- Keeps gear oil in the gear case of a robot's arm, behind a cover that also carries bearings. The cover must therefore lie metal to metal on the case.
- The seal lies in a groove in the cover's flat face, 4 mm wide and 1.7 mm deep.
- The groove's middle line runs like a belt round four circles. From the arm's axis, across and up, in mm: radius 147.5 at (0, 0); 26.5 at (262, -72); 80.5 at (220.8, 54.2); 89.5 at (131.5, 92.1).
- Splashed oil, no pressure, no movement; 5 to 40 °C outside, warmer inside.
- The cover is fitted from the side, so the seal should go in as one ring.
- 1,000 a year.

Since the metal faces touch, the groove alone sets the squeeze, and the section has to suit it. A strip 2 mm thick in a 1.7 mm groove is pressed by 0.3 mm, or 15 %.

Rubber changes shape but hardly its volume, so it needs somewhere to go. A 3 mm width leaves 0.5 mm free at each side. The strip's 6.0 mm² then fill 88 % of the groove's 6.8 mm², and the cover can close fully.

NBR resists the oil. Round cord would have to be cut to length and joined, and the joint is where it would leak. A ring cut whole from sheet has no joint and already has the groove's shape, so it drops in without being stretched round the small 26.5 mm corner.

A steel-rule die cuts it. The middle of the sheet is lost to this piece.

The model, in CadQuery:

```python
"""Case gasket, flat on z = 0, with x across and y up. The arm's axis is at (0, 200), not at the origin."""

import math
import cadquery as cq


def polar(radius, angle, centre=(0, 0)):
    return centre[0] + radius * math.cos(math.radians(angle)), centre[1] + radius * math.sin(math.radians(angle))


def grown(circles, by):
    return [(centre, radius + by) for centre, radius in circles]


def centres(module, wheel_teeth, pinion_teeth):
    return module * (wheel_teeth + pinion_teeth) / 2


ELBOW_OFFSET = 200
GROOVE_GASKET = (3, 2)
GROOVE_OFFSET = 3.5
TUBE_AXIS = (0, ELBOW_OFFSET)
TRAIN_4_ANGLES = (35, -23)
SHAFT_4B_AT = polar(centres(3, 90, 17), TRAIN_4_ANGLES[0], TUBE_AXIS)
SHAFT_4A_AT = polar(centres(2, 80, 17), TRAIN_4_ANGLES[1], SHAFT_4B_AT)
CASE_CORNER = (262, 128)
CASE_OUTLINE = [(TUBE_AXIS, 165), (CASE_CORNER, 44), (SHAFT_4A_AT, 98), (SHAFT_4B_AT, 107)]
CASE_RIM_WIDTH = 21
COVER_OPENING = grown(CASE_OUTLINE, -CASE_RIM_WIDTH)


def tangents(circles):
    """For circles listed anticlockwise: the angles at which a belt round them meets and leaves each."""
    leaves = [math.degrees(math.atan2(b[1] - a[1], b[0] - a[0]) - math.acos((ra - rb) / math.dist(a, b)))
              for (a, ra), (b, rb) in zip(circles, circles[1:] + circles[:1])]
    return [(leaves[k - 1], leaves[k - 1] + (leaves[k] - leaves[k - 1]) % 360) for k in range(len(circles))]


def belt(circles):
    """The outline that a belt takes round circles (centre, radius)."""
    arcs = [[polar(radius, angle, centre) for angle in (a, (a + b) / 2, b)] for (centre, radius), (a, b) in zip(circles, tangents(circles))]
    start, middle, end = arcs[0]
    outline = cq.Workplane("XY").moveTo(*start).threePointArc(middle, end)
    for start, middle, end in arcs[1:]:
        outline = outline.lineTo(*start).threePointArc(middle, end)
    return outline.close()


def band(opening, width, thick):
    """A strip along the middle of a gasket's groove."""
    outer = belt(grown(opening, GROOVE_OFFSET + width / 2)).extrude(thick)
    inner = belt(grown(opening, GROOVE_OFFSET - width / 2)).extrude(thick)
    return outer.cut(inner)


width, thick = GROOVE_GASKET

result = band(COVER_OPENING, width, thick)
```
